- Purpose: leads six wires out through the side of a stepper motor's rear bell, guards them from the metal edge and closes the opening to dust.
- Datum: the motor's side face and the stator's end face.
- Bell wall: 1.7 mm thick at the stator, its inner face leaning in by 3 degrees and its outer face by 1.5 degrees.
- Notch in that wall: 11.2 mm wide at the stator, narrowing by 3 degrees a side, 10 mm high, open toward the stator, which closes it.
- Wires: six of 1.4 mm in a flat row, centres 7.5 mm above the stator's end.
- Inside, the winding insulation begins 2.9 mm from the side face and a board 3 mm from it. From 5 mm height up, a cover leaves a gap 16 mm wide, narrowing by 3 degrees a side.
- Outside, up to 5 mm may stand out.
- The guide must stay put when the wires are pulled, and must not lift the bell off the stator.
- Dry air, warm motor; 200,000 a year.

Rubber does three jobs here: it seals, grips the wires and forgives the casting's tolerance. EPDM stands the motor's warmth and is moulded in one piece, with a slide for the wire slot.

The guide holds the wall between two flanges. Outside is a 12.5 × 11 mm plate, 2 mm proud, which overlaps the notch. The plate is upright and the wall leans away from it, so it touches at the stator and stands 0.3 mm off at its top; the neck fills the notch behind it. Inside is a lip 15 mm wide and 9.2 mm high, so it reaches up past the wires and resists being pulled out. Its face leans by 3 degrees to lie on the wall. It ends 2.9 mm from the side face, where the winding insulation begins.

The neck is 11.5 mm wide at the stator, 0.3 mm more than the notch, and has the same slope, so it wedges sideways. Its height equals the notch's 10 mm, so it does not push the bell off the stator.

The slot follows the wires: six 1.2 mm holes at 1.4 mm pitch, joined by a slit 0.3 mm high. The 1.4 mm wires stretch the holes, so it grips them. A flat slot would grip them too, but not close to dust: between round wires, gaps about 0.3 mm across would stay open above and below the row. Each gap has a section of 0.21 mm², and the rib of rubber that points into it 0.24 mm², so the rib fills it.

The model, in build123d:

```python
"""Lead guide. x = 0 is the motor's side, z = 0 the stator's end."""

import math
from build123d import *

SIDE = 56.4  # NEMA 23 square
DRAFT_IN = 3
REAR_ROOM, REAR_ROOM_H = 26.5, 10
NOTCH_W = 11.2  # for the lead guide, at the stator
RIM_H = 5.8
BOARD_T = 1
LEAD_D = 1.4  # 22 AWG, UL 3265, 125 C
LEAD_H = RIM_H + BOARD_T + LEAD_D / 2
GUIDE_W, GUIDE_H, GUIDE_PROUD = 12.5, 11, 2
GUIDE_BACK = 25.3  # from the axis
GUIDE_LIP_W, GUIDE_LIP_H = 15, 9.2  # lies against the inside of the bell's wall, up past the leads
GUIDE_R = 0.8
GUIDE_HOLE, GUIDE_SLIT = LEAD_D - 0.2, 0.3  # a hole for each lead, and the slit that joins them, as moulded; the leads stretch the holes, and the ribs between fill the gaps
GUIDE_SQUEEZE = 0.3  # the neck is this much wider than its notch but no taller, so the stator sits flat on the bell


def flare(height, draft):
    return height * math.tan(math.radians(draft))


def lead_slot(plane):
    with BuildSketch(plane) as slot:
        with Locations([((k - 2.5) * LEAD_D, LEAD_H) for k in range(6)]):
            Circle(GUIDE_HOLE / 2)
        with Locations((0, LEAD_H)):
            Rectangle(5 * LEAD_D, GUIDE_SLIT)
    return slot.sketch


wall, inside = SIDE / 2 - REAR_ROOM, SIDE / 2 - GUIDE_BACK
with BuildPart() as guide:
    with BuildSketch(Plane.YZ):  # outer flange
        with Locations((0, GUIDE_H / 2)):
            RectangleRounded(GUIDE_W, GUIDE_H, GUIDE_R)
    extrude(amount=-GUIDE_PROUD)
    fillet(guide.edges().group_by(Axis.X)[0], GUIDE_R / 2)
    with BuildSketch(Plane.YZ):  # neck in the notch
        Trapezoid(NOTCH_W + GUIDE_SQUEEZE, REAR_ROOM_H, 90 - DRAFT_IN, align=(Align.CENTER, Align.MIN))
    extrude(amount=inside)
    with BuildSketch(Plane.XZ):  # lip behind the wall
        Polygon((wall, 0), (inside, 0), (inside, GUIDE_LIP_H), (wall + flare(GUIDE_LIP_H, DRAFT_IN), GUIDE_LIP_H), align=None)
    extrude(amount=GUIDE_LIP_W / 2, both=True)
    extrude(lead_slot(Plane.YZ), amount=inside, both=True, mode=Mode.SUBTRACT)

result = guide.part
```
